A small depth camera watches the patient's back beside a robot's massage head. It needs a smooth white housing that also hides its plug.

Datum is the tool flange's face on the head's axis; x points outward, z up.
- **Camera:** 10 mm across, 30 long, looking down, lens at x 53, z −72. Its lead is 2 mm thick.
- **Mount:** a flat face at x 46, 22 mm wide, from z −10 to 0. Two M3 threads start 12 mm behind it at y ±4.5, z −5. Two 2 mm pins stand out 5 mm at y ±8.5, z −5.
- **Plug:** 8 mm thick, at z 22, reaching out to x 50 and hanging 14 mm down.
- **Keep clear:** the arm's round parts reach x 38. Stay inside x 75.

Expect knocks from hands, oil and alcohol wipes. The plug must be reachable once the housing is off. 300 a year.

A curved shell with a long slit, a blind camera bore and cross holes would need an expensive mould. At 300 a year I print it in white PA12 powder, smooth it and ream the pin holes.

The body is lofted through seven rounded sections from z −72 to 32. It is widest, 28 mm, near the mount, and tapers to 14 x 18 mm at the lens. The camera's bore is 10.3 mm and 30 deep, which leaves 1.85 mm of wall at the thinnest place. It opens downward, so the camera is glued in.

The back has a flat seat for the mount. M3 x 30 screws pass through 12 mm of pod and 12 mm of mount, and find 6 mm of thread. Their heads sit in 6 mm pockets, below the surface. The two pins enter 5.5 mm deep holes and hold the camera's aim when the pod is refitted.

A pocket 10 mm wide, open toward the arm, slides over the plug. From there a 2.6 mm slit runs down the back, so the lead is laid in, not threaded.

CAD program (FreeCAD, mm):

```python
"""Camera pod."""

import FreeCAD as App
import Part
from FreeCAD import Vector

FLANGE_REACH = 100
CLEAR = {2.5: 2.9, 3: 3.4, 4: 4.5, 5: 5.5, 6: 6.6, 8: 9}
SUNK = 0.2  # each drilled hole is cut from this far outside its surface
LEAD = 0.5  # spare depth past a pin's end
SMALL_BRANCH_Z = 49
TOOL_Z = SMALL_BRANCH_Z - FLANGE_REACH
PORT_Z = -29
ADAPTER_T = 10
ADAPTER_FLAT = 34
POD_X, POD_SCREW_Y, BRACKET_W, CAMERA_X, CAMERA_D, CAMERA_L = 46, 4.5, 22, 53, 10, 30
POD_PIN, POD_PIN_Y, POD_PIN_DEPTH = (2, 20), 8.5, 3
POD_ROWS = [(-72, 46, 60, 18), (-50, 45, 62, 23), (-25, 45, 64, 27), (-5, 44, 65, 28), (12, 44, 63, 27), (24, 42, 58, 24), (32, 42, 52, 18)]
POD_SEAT = 58
POD_PIN_SEAT = POD_PIN[1] - POD_PIN_DEPTH - (POD_X - ADAPTER_FLAT) + LEAD


def drilled(body, places, outward, d, depth):
    for p in places:
        body = body.cut(Part.makeCylinder(d / 2, depth + SUNK, p - outward * depth, outward))
    return body


def reamed(body, places, outward, d, depth):
    body = drilled(body, places, outward, d, depth)
    return drilled(body, places, outward, d - 0.2, depth + 0.6)


def pod_holes(x, y=POD_SCREW_Y):
    return [Vector(x, side * y, -ADAPTER_T / 2) for side in (-1, 1)]


def rounded_rectangle(z, x0, x1, width):
    r, h = 0.4 * (x1 - x0), width / 2
    up = Vector(0, 0, 1)

    def line(xa, ya, xb, yb):
        return Part.LineSegment(Vector(xa, ya, z), Vector(xb, yb, z)).toShape()

    def corner(x, y, start):
        return Part.makeCircle(r, Vector(x, y, z), up, start, start + 90)

    return Part.Wire([
        line(x0 + r, -h, x1 - r, -h),
        corner(x1 - r, -h + r, 270),
        line(x1, -h + r, x1, h - r),
        corner(x1 - r, h - r, 0),
        line(x1 - r, h, x0 + r, h),
        corner(x0 + r, h - r, 90),
        line(x0, h - r, x0, -h + r),
        corner(x0 + r, -h + r, 180),
    ])


bottom, port = POD_ROWS[0][0], PORT_Z - TOOL_Z
part = Part.makeLoft([rounded_rectangle(*row) for row in POD_ROWS], True, False, False, 8)

# seat for the bracket
seat_h = ADAPTER_T + 0.6
part = part.cut(Part.makeBox(6, 2 * BRACKET_W, seat_h, Vector(POD_X - 6, -BRACKET_W, -ADAPTER_T / 2 - seat_h / 2)))

part = drilled(part, pod_holes(POD_SEAT), Vector(1, 0, 0), CLEAR[3], 14)
part = drilled(part, pod_holes(POD_SEAT + 10), Vector(1, 0, 0), 6, 10)
part = drilled(part, [Vector(CAMERA_X, 0, bottom)], Vector(0, 0, -1), CAMERA_D + 0.3, CAMERA_L)
part = reamed(part, pod_holes(POD_X, POD_PIN_Y), Vector(-1, 0, 0), POD_PIN[0], POD_PIN_SEAT)

# the camera's lead is laid into this slit
part = part.cut(Part.makeBox(16, 2.6, port - bottom, Vector(CAMERA_X + 1.5 - 16, -1.3, bottom)))

# pocket over the camera's plug
part = part.cut(Part.makeBox(14, 10, 21, Vector(CAMERA_X - 1 - 14, -5, port + 5 - 21)))

result = part
Part.show(result)
```
